Closes the bearing bore under a drone's lift motor against dirt and spray. Datum: the motor's axis, on the flat underside of its base.

- Bore to be closed: 42.6 mm in diameter. The shaft ends 1.5 mm inside it, turning at up to 2,200 rpm.
- Two M3 threads in the base, 29 mm either side of the axis.
- Six cooling holes of 20 mm lie round the bore, their centres on a 40 mm radius, at 30°, 90° and so on from the line of the threads. They must stay open.
- Below is the hollow motor mount, with a clear opening of at least 90 × 65 mm round the axis.
- It carries no load and comes off for bearing service.
- Outdoors, wet. 40,000 a year.

A flat plate is enough, since the shaft stays inside the bore. I blank it from 1.5 mm 5052 sheet and anodise it against the wet.

The outline follows from the cooling holes. A round plate that reached past the screws would have a radius of some 34 mm, and the holes begin at 30 mm. A diamond with rounded corners, 78 × 51 mm, reaches out only along the line of the screws. Its sides pass 25.3 mm from the axis: they overlap the bore's edge by 4 mm and miss the nearest cooling holes by about 1 mm.

Two 3.4 mm holes clear the M3 screws, with 7 mm of metal left beside each.

CAD program (build123d, mm):

```python
"""Bearing cover."""

from build123d import *

CUT = Mode.SUBTRACT
COVER_SCREWS = ((-29, 0), (29, 0))


def outline(*corners):
    """A polygon; a corner's third number rounds it."""
    with BuildSketch() as flat:
        Polygon(*[c[:2] for c in corners], align=None)
        for x, y, r in (c for c in corners if len(c) > 2):
            fillet(flat.vertices().sort_by_distance((x, y, 0))[0], r)
    return flat.sketch


def discs(d, *centres):
    with BuildSketch() as flat:
        with Locations(*(centres or [(0, 0)])):
            Circle(d / 2)
    return flat.sketch


def pad(sketch, start, end, taper=0, on=Plane.XY, mode=Mode.ADD):
    """Extrudes a sketch, or a list of them, from start to end over a plane; with taper it narrows toward end."""
    run, solids = Vector(0, 0, end - start), []
    for face in [f for s in sketch for f in s.faces()] if isinstance(sketch, list) else sketch.faces():
        solid = Solid.extrude(face, run)
        if taper:
            solid = solid.draft([f for f in solid.faces() if abs(f.normal_at().Z) < 0.5], Plane((0, 0, 0), z_dir=run), taper)
        solids.append(solid.moved(on.offset(start).location))
    add(solids, mode=mode)


def plate(sketch, thickness, *holes):
    """A flat piece; holes are (diameter, centres)."""
    with BuildPart() as part:
        pad(sketch, 0, thickness)
        for d, centres in holes:
            pad(discs(d, *centres), 0, thickness, mode=CUT)
    return part.part


result = plate(outline((-44, 0, 7), (0, -31, 24), (44, 0, 7), (0, 31, 24)), 1.5, (3.4, COVER_SCREWS))
```
